Below a robot's wrist hangs a gripper on a round stem, and the joint between them needs a cover that staff can open without removing it. Take the wrist centre as datum, z up, x to the gripper's front. The tool flange's face is at z = -80, with four M6 screws on a 40 mm circle whose heads face down at z = -88. Between the two lies the stem's own flange, 56 mm across. Below it the stem is 29 mm thick, and 26 mm where it meets the gripper's bracket at z = -192. That bracket has M3 screws at (22, ±12). A metal angle inside the cover offers M3 threads toward the front, about 34 mm from the axis: at y = 0 and ±12, z = -151, and at y = ±12, z = -174. The forearm sweeps the space above z = -60. A cable must be tied to the right side near x = 12, z = -95. The gripper sees hard daily use. Per year: 500.

To open without coming off, the cover is soft: a TPU boot with 2 mm walls, 2.3 mm at the leaning rear, that rolls down and bares the four M6 heads. Knocks don't crack it either.

It is injection moulded. The box narrows from about 84 x 68 mm at the top to 54 x 50 mm at the floor, which frees it from the mould and gives the screws' region the most room. The upright corners have 10 mm radii.

The rim follows the forearm's sweep, at z = -61.5 in front and falling to the rear. The front is open down to z = -90, at the flange.

The floor has a 26.4 mm hole for the stem and two for the bracket's M3 screws. Five more holes fix the front to the metal angle, because a soft wall alone would sag. Two 3.4 mm holes in the right side take the cable's tie. The holes in the walls are drilled in a jig, which keeps slides out of the mould.

The part in build123d (millimetres):

```python
"""Tool hood. A soft boot that rolls down to bare the flange's four screws. Its rim stands close to the forearm, so the controller's zone for this tool ends at 102 degrees of bend."""

import math
from typing import NamedTuple
from build123d import *

WRIST = 80
DRAFT = 1
SLOPE = math.tan(math.radians(DRAFT))
SPACER_END = -192
SPACER_NECK = 26
HOOD_TOP, HOOD_RIM, HOOD_HALF = -53, (-65, -61.5), (34, 25)
HOOD_REAR, HOOD_FRONT, HOOD_SCREW = (-46, -19), (38, 35), (22, 12)
HOOD_STUDS = [(-12, -151), (0, -151), (12, -151), (-12, -174), (12, -174)]
HOOD_WALL = 2
HOOD_TIE, HOOD_TIE_SLANT = (12, -31.5, -95), 45
PITCH = {2: 0.4, 3: 0.5, 4: 0.7, 5: 0.8, 6: 1, 8: 1.25, 10: 1, 12: 1}  # M10 and M12 are fine threads
CLEAR = {2: 2.4, 3: 3.4, 4: 4.5, 5: 5.5, 6: 6.6, 8: 9}
LEFT = (0, 1, 0)
RIGHT = (0, -1, 0)
FRONT = (1, 0, 0)
BACK = (-1, 0, 0)


class Hole(NamedTuple):
    """A hole from its mouth inward. A tapped one has the thread's major diameter and depth."""

    at: tuple
    way: tuple
    d: float
    depth: float
    kind: str = "drill"
    blind: bool = False
    sink: tuple = None  # counterbore: diameter, depth
    cone: float = 0  # countersink: diameter
    passage: float = 0  # the depth to which a port's core goes on

    @property
    def core(self):
        return round((self.d - PITCH[self.d]) * 20) / 20

    @property
    def core_depth(self):
        return self.passage or self.depth + 2 * PITCH[self.d]

    def point(self, depth):
        return Vector(self.at) + Vector(self.way) * depth


def cleared(m, depth, spots, way, sink=None, cone=0):
    return [Hole(at, way, CLEAR[m], depth, sink=sink, cone=cone) for at in spots]


def rod(d, start, end, d_end=None):
    """A cylinder, or a cone, between two points."""
    start, way = Vector(start), Vector(end) - Vector(start)
    plane = Plane(start, z_dir=way)
    return Solid.make_cone(d / 2, d_end / 2, way.length, plane) if d_end else Solid.make_cylinder(d / 2, way.length, plane)


def boss(d, tip, root):
    """A round boss or pocket of diameter d at its tip, with draft toward its root."""
    return rod(d, tip, root, d + 3 * SLOPE * (Vector(root) - Vector(tip)).length)


def cut(*shapes):
    add(list(shapes), mode=Mode.SUBTRACT)


def drill(holes):
    cut(*[rod(h.d, h.at, h.point(h.depth)) for h in holes])
    more = [rod(h.core, h.at, h.point(h.core_depth)) for h in holes if h.kind == "tap" and h.blind]
    more += [rod(h.d - 0.2, h.at, h.point(h.depth + 1)) for h in holes if h.kind == "ream" and h.blind]
    more += [rod(h.sink[0], h.point(-0.01), h.point(h.sink[1])) for h in holes if h.sink]
    more += [rod(h.cone, h.at, h.point((h.cone - h.d) / 2), h.d) for h in holes if h.cone]
    more += [rod(h.core, h.point(h.passage), h.point(h.passage + 0.27 * h.core), h.core / 10) for h in holes if h.passage]
    if more:
        cut(*more)


def circle(d, count, start=0, centre=(0, 0)):
    """Spots on a bolt circle: a count of evenly spaced ones, or a list of angles."""
    angles = [start + 360 * k / count for k in range(count)] if isinstance(count, int) else count
    return [(centre[0] + d / 2 * math.cos(math.radians(a)), centre[1] + d / 2 * math.sin(math.radians(a))) for a in angles]


def at_y(y, spots):
    return [(x, y, z) for x, z in spots]


def level(z):
    return Plane.XY.offset(z)


def side(y):
    """The plane at y on which a sketch's x and y are the hood's x and z."""
    return Plane.XZ.offset(-y)


def outline(points, radius=0):
    """A face through points; a third figure rounds that corner, else radius does."""
    with BuildSketch() as sketch:
        add(Face(Wire.make_polygon([p[:2] for p in points])))
        for p in points:
            if r := p[2] if len(p) > 2 else radius:
                fillet(sketch.vertices().sort_by_distance((*p[:2], 0))[0], r)
    return sketch.sketch.face()


def prism(face, way, long, taper=0):
    face = face if face.normal_at().dot(Vector(way)) > 0 else -face
    return Solid.extrude_taper(face, Vector(way) * long, taper) if taper else Solid.extrude(face, Vector(way) * long)


def along_y(face, y0, y1, taper=0):
    return prism(side(y0) * face, LEFT if y1 > y0 else RIGHT, abs(y1 - y0), taper)


def hood_body(inset=0):
    """A box that narrows downward, with soft upright edges."""
    with BuildPart() as body:
        for z, rear, front, half in zip((HOOD_TOP + inset, SPACER_END + inset), HOOD_REAR, HOOD_FRONT, HOOD_HALF):
            with BuildSketch(level(z)):
                with Locations(((rear + front) / 2, 0)):
                    RectangleRounded(front - rear - 2 * inset, 2 * (half - inset), 10 - inset)
        loft(ruled=True)
    return body.part


def hood_trim():
    """The rim slopes down under the forearm, and the front is open at the flange."""
    slope = along_y(outline([(-60, HOOD_RIM[0]), (0, HOOD_RIM[1]), (60, HOOD_RIM[1]), (60, -30), (-60, -30)]), -50, 50)
    front = prism(Plane.YZ.offset(20) * outline([(-27, -30), (-23, -WRIST - 10, 4), (23, -WRIST - 10, 4), (27, -30)]), FRONT, 40)
    return slope + front


HOOD_SCREWS = [(HOOD_SCREW[0], k * HOOD_SCREW[1]) for k in (-1, 1)]
HOOD_TIE_HOLES = cleared(3, 5, at_y(HOOD_TIE[1] - 1, circle(10, 2, HOOD_TIE_SLANT + 90, HOOD_TIE[::2])), LEFT)
HOOD_FLOOR, HOOD_LEAN = SPACER_END + HOOD_WALL, (HOOD_FRONT[0] - HOOD_FRONT[1]) / (HOOD_TOP - SPACER_END)
HOOD_OUT = Vector(1, 0, -HOOD_LEAN).normalized()


def hood_front(spots, inset=0):
    """Spots of the hood's leaning front, or that far behind it."""
    return [tuple(Vector(HOOD_FRONT[1] + HOOD_LEAN * (z - SPACER_END), y, z) - HOOD_OUT * inset) for y, z in spots]


HOOD_STUD_HOLES = cleared(3, HOOD_WALL + 1, hood_front(HOOD_STUDS, -0.5), BACK)


def hood_shell():
    with BuildPart() as part:
        add(hood_body())
        cut(hood_body(HOOD_WALL))
        cut(hood_trim())
        cut(*[boss(d, (x, y, SPACER_END), (x, y, HOOD_FLOOR)) for d, (x, y) in zip((SPACER_NECK + 0.4, CLEAR[3], CLEAR[3]), [(0, 0), *HOOD_SCREWS])])
    return part.part


with BuildPart() as part:
    add(hood_shell())
    drill(HOOD_TIE_HOLES + HOOD_STUD_HOLES)

result = part.part
```
